One handle of pruning shears carries the fixed steel jaw. Datum: pivot axis; the jaw's rear face is z = 0.

Requirements:
- Hold the jaw's 4 mm tang from behind. Its edge has corners at (1, -20), (15.5, -28.5), (10.5, -42.5), (18, -51), (27, -43.5), rounded to radii of 108, 9, 7, 7 and 21 mm in that order. Holes: 6.4 mm at (23.7, -31.1), 8.6 mm at (17.9, -40.7). Two M6 × 12 screws enter from the front.
- Take 400 N toward -x at (12, -97).
- Clear a lock foot 15 × 6.6 mm, 2.8 deep behind the tang, whose centre slides from 17.5 to 24.5 mm out at -52°.
- Seat a coil spring, bore 12.8 and outside 15.2 mm, at x = 5.8, y = -41.5, z = -4, so that it can't drop out.
- Stop the closing: the other handle's peg, inside the spring, ends at x = -3.25 and may travel under 2° further.
- Stay 19 mm from the pivot and below y = -16, clear of the blade.
- Carry a soft 1.5 mm cover; light; 200,000 yearly.

Low mass and this many shaped seats point to die-cast aluminium A380, parted through the spring's axis, then drilled and tapped.

The screws should not carry the squeeze. A cast dowel, 8.5 mm across and 3 mm high, fills the larger hole, and a pad bears on the tang's inner edge. The pad takes 400 × 56 / 15 ≈ 1.5 kN, or 100 MPa on the 5 × 3 mm or so that the head's sloping flank leaves it. Elsewhere the seat has 0.3 mm of play.

A channel 3.5 mm deep lets the lock foot slide. The head is hollowed from the rear, leaving a boss 12 mm wide round the screws, so that no wall gets thick.

The spring's end turn is twisted over a bead about 0.5 mm wider than its bore. Beyond it a 7.75 mm peg meets the other one after about 1.7°. The shank is grooved to a 3.5 mm web, with a 2 mm hole through which the cover can key itself.

The part in CadQuery (millimetres):

```python
"""Hook handle."""

from math import atan2, cos, degrees, hypot, radians, sin, tan
import cadquery as cq

LOCK_WAY = -52
LOCKED = 17.5
TRAVEL = 7
SHOE_L = 15
SHOE_W = 6.6
CHANNEL_PLAY, CHANNEL_FLOOR = 0.4, -3.5  # the shoe's room in the hook handle


def lock(along):
    """A point measured along the lock's slot."""
    a = radians(LOCK_WAY)
    return along * cos(a), along * sin(a)


HOOK_TANG = [(1, -20, 108), (15.5, -28.5, 9), (10.5, -42.5, 7), (18, -51, 7), (27, -43.5, 21)]
HOOK_EDGE = [(6.5, 12.5, 19), (-12, 15, 20), (-20.5, 32, 20), (-16.5, 49, 54), (-10.5, 60.5, 1)]  # the counter edge, from throat to tip
HOOK = [(-16.5, 59, 9), (-25.5, 44, 54), (-29.5, 15, 50), (-16.5, -6, 36), *HOOK_TANG, (32.5, -32.5, 14), (24, -7.5, 95), *HOOK_EDGE]
SCREWS = [(23.7, -31.1), (17.9, -40.7)]
DOWEL_D = 8.5
DOWEL_H = 3
HOOK_PAD = 9.5, -25, 7  # x, y and length of the wall that the tang is turned against before the screws are drawn
SCREW_D = 6
MID, HALF, DRAFT, SEAT_PLAY, PAD_H = -4, 7.5, 3, 0.3, 3
FLANK = [(0, 0), (0.37, 0.11), (0.72, 0.36)]  # share of the height, and of the way in
CHAMFER = [FLANK[-1], (0.88, 0.65), (1, 1)]
HOOK_RIM = [(6.3, -51.8, 2), (23.5, -54.5, 1.5), (25.5, -51, 4), (35.3, -45.8, 2.5),
            (35.3, -38.5, 8), (26, -21, 6), (11.5, -16.3, 3), (7, -18.8, 1)]
HOOK_FACE = [(9.3, -51.7, 1), (21.2, -53.6, 1), (23.3, -50, 4), (33.2, -44.7, 1.5),
             (32.7, -38.5, 6), (24.7, -22.5, 5), (12, -17.2, 2), (9.8, -18.4, 0.8)]
HOOK_SEAT = [(-2, -18.3, 0), *HOOK_TANG[1:], (30.5, -36.5, 1), (40, -33, 0), (40, -10, 0), (-2, -10, 0)]
HOLLOW = [(9.6, -48.8, 2.5), (21.5, -50, 3), (31.5, -43.3, 2.5), (31, -38.5, 5), (23.5, -24.5, 4), (11, -22.5, 2.5)]
HOLLOW_FLOOR, BOSS_D, BOSS_END = -5.5, 12, -9.5
WEB, WEB_HOLE = 3.5, 2  # between the grooves that core a shank; the liner passes through it at the top
HOOK_GROOVE = [(12.3, -52.3, 2), (11.1, -75, 90), (10.5, -103, 90), (7.5, -128, 1.2),
               (10.4, -128.4, 1.2), (13.3, -103, 90), (13.9, -75, 90), (16.9, -53, 2)]
GRIP_T = 0.7
LINER_T = 0.8
COLLAR_H = 3.2
TIP_L = 10
SECTIONS = 44
CENTRE_D, CENTRE_L, SHANK_SHORT = 2.5, 3, 3.5  # the hole in the shank's end by which the moulds centre it
GRIP_SLANT = 9
GRIP = [(14.7, -54.6, 19.8, 18, 0.93), (13.1, -65, 15, 17, 0.85), (12.5, -76, 13.4, 16.4, 0.78), (12.2, -88, 12.8, 15.8, 0.75),
        (12, -100, 13, 15.2, 0.7), (11.2, -111, 13.5, 15, 0.7), (9.8, -122, 13.5, 14.6, 0.7), (8.3, -131.5, 12.6, 14.2, 0.7),
        (7.4, -140.2, 12, 14, 0.7)]
SPRING_Y = -41.5
SPRING_TO = 5.8
SPRING_D = 15.2
WIRE = 1.2
SPRING_SEAT_D, SPIGOT_L, SPRING_GRIP = 14.6, 1.6, 0.5  # an end turn is twisted over a bead that much wider than its bore
PEG_D, PEG_TIP_D, PEG_FLAT_D, PEG_L = 8.2, 7.6, 5.8, 7.75  # the pegs meet inside the spring as the closing stop
FRONT, REAR = MID + HALF, MID - HALF


def rounded(corners, grow=0, z=0):
    """The closed line through counterclockwise corners, each rounded to its radius, moved outward by grow."""
    bends = []
    for i, (x, y, r) in enumerate(corners):
        p = cq.Vector(x, y, z)
        before, after = [(cq.Vector(q[0], q[1], z) - p).normalized() for q in (corners[i - 1], corners[(i + 1) % len(corners)])]
        half = before.getAngle(after) / 2
        inward = (before + after).normalized()
        way = 1 if after.cross(before).z > 0 else -1
        p = p - inward * (way * grow / sin(half))
        r = r + way * grow if r else 0
        bends.append((p + before * (r / tan(half)), p + inward * (r / sin(half) - r), p + after * (r / tan(half))))
    edges = []
    for i, (start, middle, end) in enumerate(bends):
        last = bends[i - 1][2]
        if (start - last).Length > 1e-5:
            edges.append(cq.Edge.makeLine(last, start))
        if (end - start).Length > 1e-5:
            edges.append(cq.Edge.makeThreePointArc(start, middle, end))
    return cq.Wire.assembleEdges(edges)


def bar(x, y, length, width, radius, turn):
    """The corners of a turned rectangle about x, y."""
    a = radians(turn)
    sides = [(u * length / 2, v * width / 2) for u, v in ((-1, -1), (1, -1), (1, 1), (-1, 1))]
    return [(x + p * cos(a) - q * sin(a), y + p * sin(a) + q * cos(a), radius) for p, q in sides]


def pocket(corners, floor, mouth, corner, play=0):
    """The room of a cast pocket, which widens by the draft from its floor to its mouth."""
    widening = abs(mouth - floor) * tan(radians(DRAFT))
    room = cq.Solid.makeLoft([rounded(corners, play, floor), rounded(corners, play + widening, mouth)], True)
    return cq.Workplane(obj=room).faces("<Z" if mouth > floor else ">Z").edges().fillet(corner)


def pad(tang, x, y, length):
    """A stretch of a seat's wall that has no play, and passes the squeeze to the tang's edge."""
    inside = cq.Workplane(obj=rounded(tang, z=-1)).toPending().extrude(PAD_H + 1)
    return cq.Workplane("XY", origin=(x, y, -1)).circle(length / 2).extrude(PAD_H + 1).cut(inside)


def head(rim, face, shoulder):
    """A handle's head: a flank and a broad shoulder, lofted from the rim to the face and mirrored about the parting."""
    def level(height, share):
        return rounded([[a + (b - a) * share for a, b in zip(p, q)] for p, q in zip(rim, face)], z=MID + HALF * height)

    flank, top = [cq.Workplane(obj=cq.Solid.makeLoft([level(*step) for step in steps])) for steps in (FLANK, shoulder)]
    return flank.union(top).mirror("XY", (0, 0, MID), union=True)


def section(x, y, slant, width, thickness, full):
    """A grip's rounded section, with draft to both sides of the parting."""
    a, h = width / 2, thickness / 2
    quarter = [(a, 0), (a - full * h * tan(radians(DRAFT)), full * h), (full * a, h), (0, h)]
    wire = cq.Wire.assembleEdges([
        cq.Edge.makeBezier([cq.Vector(u * p, 0, v * q) for p, q in quarter[::u * v]])
        for u, v in ((1, 1), (-1, 1), (-1, -1), (1, -1))
    ])
    return wire.moved(cq.Location((x, y, MID), (0, 0, 1), -slant))


def shank():
    """The solid of the grip, less its outer layer and the liner."""
    middle = cq.Edge.makeSpline([cq.Vector(x, y, full) for x, y, _, _, full in GRIP])
    sizes = cq.Edge.makeSpline([cq.Vector(width / 10, y, thickness / 10) for _, y, width, thickness, _ in GRIP])
    inset, point = GRIP_T + LINER_T, 0.45
    length = middle.Length()
    start, end = -(COLLAR_H - 0.4), length - SHANK_SHORT  # runs on into the head that lies above it
    sections = []
    for k in range(SECTIONS + 1):
        down = start + (end - start) * k / SECTIONS
        t = max(down, 0) / length
        x, y, full = middle.positionAt(t).toTuple()
        size = sizes.positionAt(t) * 10
        taper = 1 - point * max(0, 1 - (end - down) / (TIP_L - SHANK_SHORT)) ** 2
        lean = GRIP_SLANT * min(1, 3 * (1 - k / SECTIONS))  # fades out toward the tip
        sections.append(section(x, y - min(down, 0), lean, (size.x - 2 * inset) * taper, (size.z - 2 * inset) * taper, full))
    return cq.Workplane(obj=cq.Solid.makeLoft(sections))


def centre(shank):
    """The hole in the middle of the shank's end, in line with the grip's tip."""
    end = shank.faces("<Y").val().Center()
    x = (end.x + GRIP[-1][0]) / 2
    return cq.Workplane("XZ", origin=(x, end.y + CENTRE_L, MID)).circle(CENTRE_D / 2).extrude(CENTRE_L + TIP_L)


def peg():
    """The spring's seat, the beaded spigot that its end turn grips, and the peg that stops the closing."""
    seat, bore = SPRING_SEAT_D / 2, SPRING_D / 2 - WIRE
    profile = rounded([(0, -3.5, 0), (seat - 1.5, -3.5, 0), (seat, -2, 2), (seat, -0.1, 0), (bore + 0.1, 0, 0), (bore + SPRING_GRIP / 2, SPIGOT_L, 0.4),
                       (PEG_D / 2, SPIGOT_L + 0.4, 1), (PEG_TIP_D / 2, PEG_L - 0.1, 0.8), (PEG_FLAT_D / 2, PEG_L, 0), (0, PEG_L, 0)])
    return (
        cq.Workplane(obj=profile).toPending()
        .revolve(360, (0, 0, 0), (0, 1, 0))
        .rotate((0, 0, 0), (0, 0, 1), 90)
        .translate((SPRING_TO, SPRING_Y, MID))
    )


# for the lock pin's shoe
channel = bar(*lock(LOCKED + TRAVEL / 2), TRAVEL + SHOE_L + 2 * CHANNEL_PLAY, SHOE_W + 2 * CHANNEL_PLAY, 1, LOCK_WAY)

(x0, y0), (x1, y1) = SCREWS
boss = bar((x0 + x1) / 2, (y0 + y1) / 2, hypot(x0 - x1, y0 - y1) + BOSS_D, BOSS_D, BOSS_D / 2, degrees(atan2(y0 - y1, x0 - x1)))

hollow = pocket(HOLLOW, HOLLOW_FLOOR, REAR - 1, 1).cut(pocket(boss, BOSS_END, MID, 0.8))
seat = pocket(HOOK_SEAT, 0, FRONT + 1, 0.4, SEAT_PLAY).cut(pad(HOOK, *HOOK_PAD))
web_hole = (
    cq.Workplane("XY", origin=(GRIP[0][0], GRIP[0][1] - 0.3, MID - WEB))
    .circle(WEB_HOLE / 2)
    .extrude(2 * WEB)
)
dowel = cq.Workplane("XY").pushPoints([SCREWS[1]]).circle(DOWEL_D / 2).extrude(DOWEL_H)
screws = cq.Workplane("XY", origin=(0, 0, REAR)).pushPoints(SCREWS).circle(SCREW_D / 2).extrude(-2 * REAR)

hook_shank = shank()
casting = (
    head(HOOK_RIM, HOOK_FACE, CHAMFER)
    .union(peg())
    .union(hook_shank)
    .cut(hollow)
    .cut(seat)
    .cut(pocket(channel, CHANNEL_FLOOR, 1, 0.5))
)
for way in (1, -1):
    casting = casting.cut(pocket(HOOK_GROOVE, MID + way * WEB / 2, MID + way * (HALF + 1), 0.8))
casting = casting.cut(web_hole).union(dowel)

result = casting.cut(screws).cut(centre(hook_shank))
```
